- Under a pool robot's floor a brush bar rocks by 21 degrees each way, four times a second. This part carries one end of it and keeps it from dropping.
- Measured in mm from the bar's axis:
  - the bar is 9 across;
  - the chassis's flat underside is 6 above, and a rib of it comes down to 4.75 above the axis;
  - the chassis has holes for 3.5 thread-forming screws, 12.5 to each side;
  - at one end of the bar, two shoulders 8.6 apart must locate it lengthwise;
  - the pool floor is 22 below.
- Loads are light: the bristles push up, and the bar's weight hangs down when the robot is lifted.
- Runs wet, with sand, without grease.
- 40,000 a year, two in each robot.

The bar needs a bearing that can be put on from below and runs in dirty water. A U-shaped bow does both, with the chassis's rib closing its top.

Acetal slides well when wet and hardly swells, so the running gap can stay small. The inside radius is 4.75 mm, 0.25 mm more than the bar's. The bow is 8 mm wide at its feet and 7.8 mm at the axis, which leaves about 0.4 mm to each shoulder there and places the bar without clamping it.

Bow and feet are 2.5 mm thick. The bow's lowest point is 7.25 mm under the axis, so nearly 15 mm stays free above the pool floor. The feet spread to 33 mm and have a 4 mm hole at each side for the screws.

It is injection moulded, parted at the feet. The sides taper by 1 degree, and everything draws in one direction, so the tool needs no slides.

CAD program (build123d, mm):

```python
"""Brush saddle."""

import math
from build123d import *

DRAFT = 1
WALL = 3  # shell and chassis
THIN = 2.5  # bow and feet
SMALL, MEDIUM, LARGE = 2.9, 3.5, 4.2  # thread-forming screws
CLEAR = {SMALL: 3.2, MEDIUM: 3.9, LARGE: 4.6}
BRUSH_Z = 22
BRUSH_R = 4.5
SADDLE_WIDE = 8
SADDLE_SCREW_Y = 12.5
FLOOR_Z = 28
INTAKE_X = 95
INTAKE_Y = (-92, -77.5)
RIM_TOP = 22
RIM_BOTTOM = 9
RIM_SCREW_Y = -53
RIM_CUP_D = 12.2
RIM_CUP_Z = 39.5


def tan(angle):
    return math.tan(math.radians(angle))


def closed(*edges):
    """A wire through the edges, with straight lines over the gaps between them."""
    chain = []
    for edge, following in zip(edges, edges[1:] + edges[:1]):
        chain.append(edge)
        if (edge @ 1 - following @ 0).length > 1e-6:
            chain.append(Edge.make_line(edge @ 1, following @ 0))
    return Wire(chain)


def peg(at, way, d, length, draft=DRAFT):
    """A round pin that starts with diameter d and narrows along its way."""
    plane = Plane(at, z_dir=way)
    return Solid.make_cone(d / 2, d / 2 - length * tan(draft), length, plane) if draft else Solid.make_cylinder(d / 2, length, plane)


def block(xs, ys, zs, r=0, draft=DRAFT):
    """A box with corner radius r that has its sizes at zs[0] and narrows toward zs[1]."""
    def rim(z, less):
        wire = Wire.make_rect(abs(xs[1] - xs[0]) - 2 * less, abs(ys[1] - ys[0]) - 2 * less)
        wire = wire.fillet_2d(r - less, wire.vertices()) if r else wire
        return wire.translate((sum(xs) / 2, sum(ys) / 2, z))
    return Solid.make_loft([rim(zs[0], 0), rim(zs[1], abs(zs[1] - zs[0]) * tan(draft))], ruled=True)


def box(xs, ys, zs):
    return Solid.make_box(*(abs(b - a) for a, b in (xs, ys, zs)), Plane((min(xs), min(ys), min(zs))))


UP = (0, 0, 1)
DOWN = (0, 0, -1)
OUT = (1, 0, 0)


def saddle_bow(r, top):
    return closed(Edge.make_three_point_arc((-5, -r, 0), (-5, 0, -r), (-5, r, 0)), Edge.make_line((-5, r + 0.2, top), (-5, -r - 0.2, top)))


BRUSH_SADDLE = (BRUSH_R + 0.25, FLOOR_Z - BRUSH_Z)


def saddle(r, top):
    with BuildPart() as bow:
        extrude(Face(saddle_bow(r + THIN, top)), 10, dir=OUT)
        add(box((-5, 5), (-SADDLE_SCREW_Y - 4.5, SADDLE_SCREW_Y + 4.5), (top - THIN, top)))
        extrude(Face(saddle_bow(r, top)), 10, dir=OUT, mode=Mode.SUBTRACT)
        add(block((-SADDLE_WIDE / 2, SADDLE_WIDE / 2), (-SADDLE_SCREW_Y - 4, SADDLE_SCREW_Y + 4), (top, -10), 2), mode=Mode.INTERSECT)
        add([peg((0, s * SADDLE_SCREW_Y, top), DOWN, CLEAR[MEDIUM] + 0.1, THIN) for s in (1, -1)], mode=Mode.SUBTRACT)
    return bow.part


def intake(grow, zs, draft=DRAFT):
    return block((-INTAKE_X - grow, INTAKE_X + grow), (INTAKE_Y[0] - grow, INTAKE_Y[1] + grow), zs, 2 + grow, draft)


def make_intake_rim():
    with BuildPart() as rim:
        add(intake(4.5, (RIM_TOP, RIM_BOTTOM), 0.6))
        add(block((-8, 8), (INTAKE_Y[1], RIM_SCREW_Y + 8), (RIM_TOP, RIM_TOP - WALL), 3))
        add(peg((0, RIM_SCREW_Y, RIM_TOP), UP, RIM_CUP_D, RIM_CUP_Z - RIM_TOP, 0.6))
        add(peg((0, RIM_SCREW_Y, RIM_TOP), UP, 8.4, RIM_CUP_Z - RIM_TOP, -0.6), mode=Mode.SUBTRACT)
        add([intake(2.35, (RIM_TOP, RIM_BOTTOM), 0.6), peg((0, RIM_SCREW_Y, RIM_TOP), DOWN, 4.6, WALL)], mode=Mode.SUBTRACT)
    return rim.part


rim = make_intake_rim()  # another part of the robot, which the saddle doesn't use

result = saddle(*BRUSH_SADDLE)
```
